A 48 kg flange motor hangs behind a spindle's cycloidal reducer on this part, which also closes the reducer's oil space and holds its input bearing. Counted from the joint with the reducer's pin ring, (recess 200 mm across and 2 deep, an O-ring 206 x 3 in a groove round it, eight M10 studs on a circle of 230 that stand out 41), the ring's pins end 2 mm ahead and leave a circle of 168 free, a loose disc to be retained ends 6 ahead, a 6209 bearing lies 2 to 21 mm behind, an oil seal 45 x 65 x 10 starts at 26, and the motor's flange stands at 115 with a spigot 180 x 4 and four M12 bolts on 240. A standard IEC 112 B5 motor, with four M12 on 215, must fit as a spare, a leaking seal must show before oil reaches the motor, and 400 a year go to dusty sheds.

This is a hollow body with a flange at each end, so it is sand cast in iron round a core and then turned and drilled.

- **Front:** a spigot of 199.9 centres it in the ring and stops the pins. Inside that, a nose of 167.6 fits within the pins and reaches 5.5 mm ahead, which leaves the disc 0.5 mm of play.
- **Bearing seat:** 0.6 mm deeper than the bearing needs, so the shaft can lengthen as it warms.
- **Front flange:** 27 mm thick. With washer and nut that takes 37 of the studs' 41 mm.
- **Neck:** 204 mm outside, which leaves the M10 nuts room to turn. Its room of 174 is open to the rear, and the core leaves that way.
- **Rear flange:** 14 mm thick, with threads on both 240 and 215, so a yard can fit a catalogue motor.
- **Weep hole:** 6 mm, at the bottom of the neck, where leaked oil drips out in sight.

The part in build123d (millimetres):

```python
"""Motor adapter: z runs toward the motor, the joint with the pin ring lies at z = 54, and y points up."""

from math import cos, radians, sin
from build123d import *

NOSE_Z = -118
RING_W = 54
SPIGOT_R = 100
SPIGOT = 2
SPIGOT_PLAY = 0.05
ADAPTER_R, ADAPTER_T, NECK_R, MOTOR_FLANGE_R, MOTOR_Z = 139, 27, 102, 137, 169
CASE_CIRCLE = 230
MOTOR_CIRCLE = 240
MOTOR_SPIGOT = 180
KEEP_R = 83.8
DISC_ROOM = (5.5, 48.5)
IEC_CIRCLE, IEC_DEPTH = 215, 24  # second set of holes, for a motor of IEC 112 B5
FLOAT = 2
INPUT_SEAL = (45, 65)
SEAL_ZS = (80, 92)
ADAPTER_FLOOR, ADAPTER_BOSS_R, MOTOR_FLANGE_T, MOTOR_RECESS, NUT_SEAT_R, WEEP_D = 66, 55, 14, 6, 105.5, 6
END_FLOAT = 0.6
CUT = Mode.SUBTRACT
X = Vector(1, 0, 0)
Z = Vector(0, 0, 1)
CLEAR = {4: 4.5, 5: 5.5, 6: 6.6, 8: 9, 10: 11, 12: 13.5}
BEARINGS = {6211: (55, 100, 21), 6213: (65, 120, 23), 6209: (45, 85, 19), 6304: (20, 52, 15)}
HOUSING_FIT = 0.015
ABUTMENTS = {6211: (32, 45), 6213: (39, 55), 6209: (26, 39), 6304: (14, 22)}  # radii of the shoulders on shaft and housing
CAST_R = 3
CENTRE = [(0, 0)]


def polar(r, angle):
    return (r * cos(radians(angle)), r * sin(radians(angle)))


def bolt_circle(d, count, start=0):
    return [polar(d / 2, start + 360 * k / count) for k in range(count)]


def facing(at, out, across=None):
    """A place whose z points along out, and whose x lies along across."""
    out = Vector(out)
    if across is None:
        across = X if abs(out.Z) > 0.99 else Z.cross(out)
    return Plane(at, x_dir=across, z_dir=out).location


def radial(r, angle, z):
    """A place on a cylinder about z, looking outward."""
    return facing((*polar(r, angle), z), polar(1, angle))


def disc(d, zs, spots=CENTRE, plane=Plane.XY, mode=Mode.ADD):
    with BuildSketch(plane.offset(min(zs))) as plan:
        with Locations(*spots):
            Circle(d / 2)
    extrude(plan.sketch, abs(zs[1] - zs[0]), mode=mode)


def bore(d, zs, spots=CENTRE, plane=Plane.XY):
    disc(d, zs, spots, plane, CUT)


def outline(points):
    """A face through (u, v), (u, v, corner radius) or (u, v, -chamfer)."""
    with BuildSketch() as plan:
        with BuildLine():
            Polyline([p[:2] for p in points], close=True)
        make_face()
        for u, v, size in (p for p in points if len(p) == 3):
            corner = plan.vertices().sort_by_distance((u, v, 0))[0]
            fillet(corner, size) if size > 0 else chamfer(corner, -size)
    return plan.sketch.face()


def turned(profile, at=Location(), mode=Mode.ADD):
    """A profile of (r, z) revolved about z."""
    add(Solid.revolve(Plane.XZ.location * outline(profile), 360, Axis.Z).moved(at), mode=mode)


def seat_bore(r, mouth, floor):
    """A bore with a lead-in, for a bearing or a seal."""
    turned([(0, mouth), (r + 0.7, mouth), (r, mouth + (1.5 if floor > mouth else -1.5)), (r, floor), (0, floor)], mode=CUT)


def groove(rs, zs, r=0):
    """Cut from the first radius to the second, where r rounds its corners."""
    corner = (r,) * (r > 0)
    turned([(rs[0], zs[0]), (rs[1], zs[0], *corner), (rs[1], zs[1], *corner), (rs[0], zs[1])], mode=CUT)


def seat_r(number):
    return (BEARINGS[number][1] + HOUSING_FIT) / 2


CASE_STUDS = bolt_circle(CASE_CIRCLE, 8, 22.5)
MOTOR_BOLTS, IEC_BOLTS = bolt_circle(MOTOR_CIRCLE, 4, 45), bolt_circle(IEC_CIRCLE, 4)
BEARING_ZS = {6211: NOSE_Z + 3, 6213: -42, 6304: -11, 6209: 56}
BEARING_ENDS = {number: z + BEARINGS[number][2] for number, z in BEARING_ZS.items()}
WEEP = radial(NECK_R, -90, 120)
ADAPTER_BACK, ADAPTER_ROOM_R = RING_W + ADAPTER_T, MOTOR_SPIGOT / 2 - 3
ADAPTER_WAIST = [(ADAPTER_R, ADAPTER_BACK + 2, 2 * CAST_R), (NECK_R, ADAPTER_BACK + 3, CAST_R), (NECK_R, MOTOR_Z - MOTOR_FLANGE_T - 1.5, 5),
                 (MOTOR_FLANGE_R, MOTOR_Z - MOTOR_FLANGE_T, CAST_R)]
ADAPTER_ROOM = [(ADAPTER_BOSS_R - 1, SEAL_ZS[1], CAST_R), (ADAPTER_BOSS_R + 1, ADAPTER_FLOOR, 2 * CAST_R), (ADAPTER_ROOM_R, ADAPTER_FLOOR, 2 * CAST_R)]

step, spigot = RING_W - SPIGOT + 0.1, SPIGOT_R - SPIGOT_PLAY
with BuildPart() as p:
    turned([(0, RING_W), (ADAPTER_R, RING_W), *ADAPTER_WAIST, (MOTOR_FLANGE_R, MOTOR_Z), (0, MOTOR_Z)])
    turned([(0, DISC_ROOM[1]), (KEEP_R, DISC_ROOM[1], -0.5), (KEEP_R, step), (spigot, step, -0.4), (spigot, RING_W), (0, RING_W)])  # spigot that enters the pin ring's recess, and the nose
    turned([(0, SEAL_ZS[1]), *ADAPTER_ROOM, (ADAPTER_ROOM_R, MOTOR_Z), (0, MOTOR_Z)], mode=CUT)
    seat_bore(MOTOR_SPIGOT / 2, MOTOR_Z, MOTOR_Z - MOTOR_RECESS)
    seat_bore(seat_r(6209), DISC_ROOM[1], BEARING_ENDS[6209] + END_FLOAT)
    seat_bore(INPUT_SEAL[1] / 2, *SEAL_ZS[::-1])
    bore(2 * ABUTMENTS[6209][1], (BEARING_ZS[6209], BEARING_ENDS[6209] + FLOAT))
    bore(sum(INPUT_SEAL) / 2, (BEARING_ZS[6209], SEAL_ZS[1]))
    groove((NUT_SEAT_R, ADAPTER_R), (ADAPTER_BACK, ADAPTER_BACK + 6))  # seat of the nuts
    bore(CLEAR[10], (RING_W, ADAPTER_BACK), CASE_STUDS)
    bore(12, (MOTOR_Z - MOTOR_FLANGE_T - 2, MOTOR_Z), MOTOR_BOLTS)
    bore(12, (MOTOR_Z - IEC_DEPTH, MOTOR_Z), IEC_BOLTS)  # IEC 112 B5 input
    bore(WEEP_D, (ADAPTER_ROOM_R - NECK_R - 1, 0), plane=Plane(WEEP))  # shows a leak of the input seal

result = p.part
```
